A ball screw in a sealed slide is turned by an HTD 5M belt, 9 mm wide and 250 mm long, from an equal wheel on a motor 75 mm away. This part is the wheel on the screw. The screw's end is 10 mm thick and 21 mm long, measured from a step up to 12 mm, and has a 3 mm key, round-ended and lying from 1 to 19 mm from the step, that stands 6.2 mm from the axis. The belt runs between 1 and 10 mm from the step, and its other wheel already guides both its edges. The belt must slide on from the shaft's end, with this part in place. Peak torque is 1.91 N m in both directions, at up to 3,000 rpm. The yearly need is 400.

Equal wheels and 100 mm of belt left after two 75 mm spans give 20 teeth. Since the other wheel guides the belt, this one has no flange at all, and the tooth ends are chamfered 0.5 mm, so the belt slides straight on.

The wheel butts against the screw's step, which sets the belt's track without measuring. Its 11 mm of teeth come first; a 24 mm hub follows toward the shaft's end, 20.5 mm in all. Two M4 set screws sit in the hub, clear of the belt, one on the key and one on the shaft at 90 degrees.

The key carries 1.91 / 0.005 = 382 N at peak. Of its 15 mm of straight flank, the set screw's hole, which is wider than the keyway, takes 2.3 mm. Over the other 12.7 mm, 1.2 mm high, that is 25 MPa, which 6061 bears easily. The body is turned, the grooves milled and the keyway broached.

CAD program (CadQuery, mm):

```python
"""Screw pulley. It stops on the screw's step, and has no flange, so that the belt slides straight on."""

import math
import cadquery as cq

LEAD_IN = 0.5
PULLEY_SEAT_D = 10
TEETH = 20
BELT_PITCH = 5
PITCH_R = TEETH * BELT_PITCH / (2 * math.pi)
TIP_R, GROOVE_DEPTH, GROOVE_R, GROOVE_FLARE = PITCH_R - 0.57, 2.2, 1.6, 0.4  # HTD 5M grooves
TEETH_W = 11
SET_SCREW_Z = 16.5
SCREW_PULLEY = dict(bore=PULLEY_SEAT_D, hub=24, key=3, keyway=6.4, length=20.5)  # DIN 6885 keyway
GROOVE_MOUTH = [(TIP_R + 1, GROOVE_R + GROOVE_FLARE + 1), (TIP_R - GROOVE_FLARE, GROOVE_R)]


def pulley_profile(hub, length):
    """The outside, from the plain end to the hub's. The belt slides on over a chamfered end of the teeth."""
    teeth = [(TIP_R - LEAD_IN, 0), (TIP_R, LEAD_IN), (TIP_R, TEETH_W - LEAD_IN), (TIP_R - LEAD_IN, TEETH_W)]
    return [*teeth, (hub / 2, TEETH_W), (hub / 2, length - LEAD_IN), (hub / 2 - LEAD_IN, length)]


def pulley(bore, hub, key, keyway, length):
    """The body that both pulleys share."""
    r, floor = bore / 2, TIP_R - GROOVE_DEPTH + GROOVE_R
    body = (
        cq.Workplane("XZ")
        .polyline([(r, LEAD_IN), (r + LEAD_IN, 0), *pulley_profile(hub, length), (r + LEAD_IN, length), (r, length - LEAD_IN)])
        .close()
        .revolve(360, (0, 0, 0), (0, 1, 0))
    )
    groove = (
        cq.Workplane("XY")
        .polyline([*GROOVE_MOUTH, (floor, GROOVE_R)])
        .threePointArc((floor - GROOVE_R, 0), (floor, -GROOVE_R))
        .lineTo(TIP_R - GROOVE_FLARE, -GROOVE_R)
        .lineTo(TIP_R + 1, -(GROOVE_R + GROOVE_FLARE + 1))
        .close()
        .extrude(TEETH_W)
    )
    for i in range(TEETH):
        body = body.cut(groove.rotate((0, 0, 0), (0, 0, 1), i * 360 / TEETH))
    return body.cut(cq.Workplane("XY").box(keyway, key, length, centered=(False, True, False)))


wheel = pulley(**SCREW_PULLEY)
for plane in ("YZ", "ZX"):
    # M4 set screws on the key and on the shaft
    wheel = wheel.cut(cq.Workplane(plane, origin=(0, 0, SET_SCREW_Z)).circle(2).extrude(SCREW_PULLEY["hub"]))

result = wheel
```
